In a folding joint of a pipe robot, a fixed housing holds the two bearings on which the next link swings, and surrounds the wheel shaft and a torsion spring. Taking the datum at the axle's middle, with x across and y rearward: the bearings are 15 × 21 × 4 mm with 23 × 0.8 mm flanges, held between bracket shoulders at x = ±21.5; the link's frame cradles the housing from the front on a 13.5 mm radius, with M2 screws at x = −14.5, 0 and 14.5, 45° above and below the forward direction, and a 2 mm dowel at x = 18.5 that enters by 1.9 mm; a 15 mm gear enters from the front at x = 8.5; the spring's seat, 20.96 mm across, puts in 2.1 N m through one M2.5 screw from the rear at x = 5.5. Bracket skirts sweep round it at 13.8 mm radius, and 40 are needed a year.

This is a tube with two coaxial bearing seats, so it is turned from 6061-T6 bar with one 21 mm bore right through. The cradle fixes the outside at 27 mm, which leaves a 3 mm wall and 0.3 mm under the sweeping skirts.

The length is 41.3 mm. The bearing flanges' inner faces stand 41.4 mm apart, so the joint has 0.1 mm of end play and can't bind. A 16 mm window lets the 15 mm gear in with 0.5 mm all round. The dowel hole is 2 mm deep and leaves 1 mm of wall, so the dowel can't press on the bearing behind it.

The six M2 threads go right through the 3 mm wall. At the rear a shallow 5 mm flat seats the spring screw's head, and a 7 mm sight hole lies beside it. The piece is tumbled and anodised.

The part in CadQuery (millimetres):

```python
"""Barrel."""

from math import cos, radians, sin
import cadquery as cq

LEAD_IN = 0.3
PITCH_BEARING = (15, 21, 4, 17)
BARREL_R, BARREL_HALF = 13.5, 20.65                         # 0.1 of end play between the bearings' flanges
WINDOW_D, SIGHT_D, SIGHT_X = 16, 7, -7
DOWEL, DOWEL_X, DOWEL_IN_BARREL = (2, 5), 18.5, 1.9          # places the barrel along the axle, and with it the axle gear
BARREL_SCREW_X = (-14.5, 0, 14.5)
BARREL_SCREW_ANGLE = 45
COIL_X = (-16.5, 1.2)
LEG_R = 1.8
SEAT_FLANGE_X = (COIL_X[1] + LEG_R, 8)
SEAT_SCREW_SEAT = 13.2
TRAVEL_X = 8.5


def radial(angle):
    """A direction square to an axle, turned from +y toward +z."""
    return cq.Vector(0, cos(radians(angle)), sin(radians(angle)))


def middle(pair):
    return (pair[0] + pair[1]) / 2


BARREL_WAYS = [radial(180 - side * BARREL_SCREW_ANGLE) for side in (1, -1)]
BARREL_BORE = PITCH_BEARING[1]
BARREL_WINDOW = [(TRAVEL_X, WINDOW_D, 8), (DOWEL_X, DOWEL[0], DOWEL_IN_BARREL + 0.1)]      # x, diameter, depth
SEAT_SCREW_X = middle(SEAT_FLANGE_X)
BARREL_REAR_HOLES = [(SIGHT_X, SIGHT_D, 5), (SEAT_SCREW_X, 5, BARREL_R - SEAT_SCREW_SEAT), (SEAT_SCREW_X, 2.6, 4)]

barrel = (
    cq.Workplane("YZ", origin=(-BARREL_HALF, 0, 0))
    .circle(BARREL_R)
    .circle(BARREL_BORE / 2)
    .extrude(2 * BARREL_HALF)
    .edges("%CIRCLE")
    .chamfer(LEAD_IN)
)

for x, d, depth in BARREL_WINDOW:
    barrel = barrel.cut(cq.Workplane("XZ", origin=(x, -BARREL_R, 0)).circle(d / 2).extrude(-depth))

for x, d, depth in BARREL_REAR_HOLES:
    barrel = barrel.cut(cq.Workplane("XZ", origin=(x, BARREL_R, 0)).circle(d / 2).extrude(depth))

# M2 screw holes, through the wall
for out in BARREL_WAYS:
    plane = cq.Plane(origin=out * BARREL_R, xDir=(1, 0, 0), normal=out * -1)
    barrel = barrel.cut(cq.Workplane(plane).pushPoints([(x, 0) for x in BARREL_SCREW_X]).circle(2 / 2).extrude(4))

result = barrel
```
